An electronics chassis of about 6 kg slides into a tubular hull and must be held to the hull's end by two of these; 48 are needed a year. The chassis ends in a disc with an M4 thread 90 mm from the hull's axis. The hull's end face lies 30 mm beyond the disc, with an M4 thread at radius 102 on the same radial line; its bore is 98 mm in radius, and nothing may stand outside radius 107, because the next hull section slides over. From 9 mm beyond the end face that section's bore can be as narrow as radius 98. Both screws must be reached from the open end. A hard landing doubles the weight, which puts 60 N along the axis on each. The place is dry.

The two threads look the same way but lie 30 mm apart along the hull and 12 mm apart in radius, so the piece is a small L. I mill it from aluminium 6061-T6. A bent strip would need a second bend to meet the disc, and would flex.

The leg is 10 × 10 mm and 34 mm long, with a 4.5 mm hole along its whole length. One long M4 screw clamps it to the disc from the open end. The leg's outside lies at radius 95, 3 mm inside the bore.

The foot is 4 mm thick, lies on the hull's end face and stops at radius 106. With the 4 mm head of its screw it stands 8 mm off that face, 1 mm short of where the next section narrows. At the corner, 60 N acting 7 mm away bends it with 60 × 7 / 26.7 = 16 MPa. A 3 mm radius in that corner suits the cutter and spreads the stress.

The model, in build123d:

```python
"""Chassis stay."""

from typing import NamedTuple
from build123d import *

DOWN = (Align.CENTER, Align.CENTER, Align.MAX)
CLEAR = {2.5: 2.9, 3: 3.4, 4: 4.5, 5: 5.5, 6: 6.6, 8: 9}


def aft(x, y=0, z=0):
    return Location(Plane((x, y, z), x_dir=(0, 1, 0), z_dir=(1, 0, 0)))


def lifted(places, height):
    return [place * Pos(0, 0, height) for place in places]


class Holes(NamedTuple):
    """A line of a hole table. Each place is a mouth that looks out of the piece; `above` is the stock over it."""
    kind: str
    places: list
    d: float
    depth: float = 0
    above: float = 0
    through: bool = True
    pitch: float = 0
    sink: float = 0

    @property
    def core(self):
        """Tap drill, and how deep it goes."""
        return round(self.d - self.pitch, 2), self.depth + (0 if self.through else 1.6 * self.pitch)


def drilled(places, d, depth, above=0, sink=0, through=True):
    return Holes("drill", places, d, depth, above, through, sink=sink)


def cut_holes(table):
    for hole in table:
        with Locations(*lifted(hole.places, hole.above)):
            Cylinder(hole.d / 2, hole.above + hole.depth, align=DOWN, mode=Mode.SUBTRACT)
        with Locations(*hole.places):
            if hole.kind == "tap" and not hole.through:
                Cylinder(hole.core[0] / 2, hole.core[1], align=DOWN, mode=Mode.SUBTRACT)
            if hole.sink:
                Cone(hole.d / 2, hole.sink / 2, (hole.sink - hole.d) / 2, align=DOWN, mode=Mode.SUBTRACT)


def rounded(points, plane=Plane.XY):
    """A polygon. A third number on a point rounds that corner."""
    with BuildSketch(plane) as sketch:
        Polygon(*[point[:2] for point in points], align=None)
        for point in points:
            if len(point) > 2:
                fillet(sketch.vertices().sort_by_distance((*point[:2], 0))[0], point[2])
    return sketch.sketch


STAY_REACH = 30
STAY_T = 4
STAY_W = 10
STAY_LEG_R = 90
END_SCREW_R = 102
STAY = [(0, STAY_LEG_R - STAY_W / 2), (STAY_REACH + STAY_T, STAY_LEG_R - STAY_W / 2), (STAY_REACH + STAY_T, END_SCREW_R + 4), (STAY_REACH, END_SCREW_R + 4),
        (STAY_REACH, STAY_LEG_R + STAY_W / 2, 3), (0, STAY_LEG_R + STAY_W / 2)]
STAY_LEG_SCREW, STAY_END_SCREW = (aft(STAY_REACH + STAY_T, 0, r) for r in (STAY_LEG_R, END_SCREW_R))
STAY_HOLES = [drilled([STAY_LEG_SCREW], CLEAR[4], STAY_REACH + STAY_T), drilled([STAY_END_SCREW], CLEAR[4], STAY_T)]

with BuildPart() as stay:
    extrude(rounded(STAY, Plane.XZ), STAY_W / 2, both=True)
    cut_holes(STAY_HOLES)

result = stay.part
```
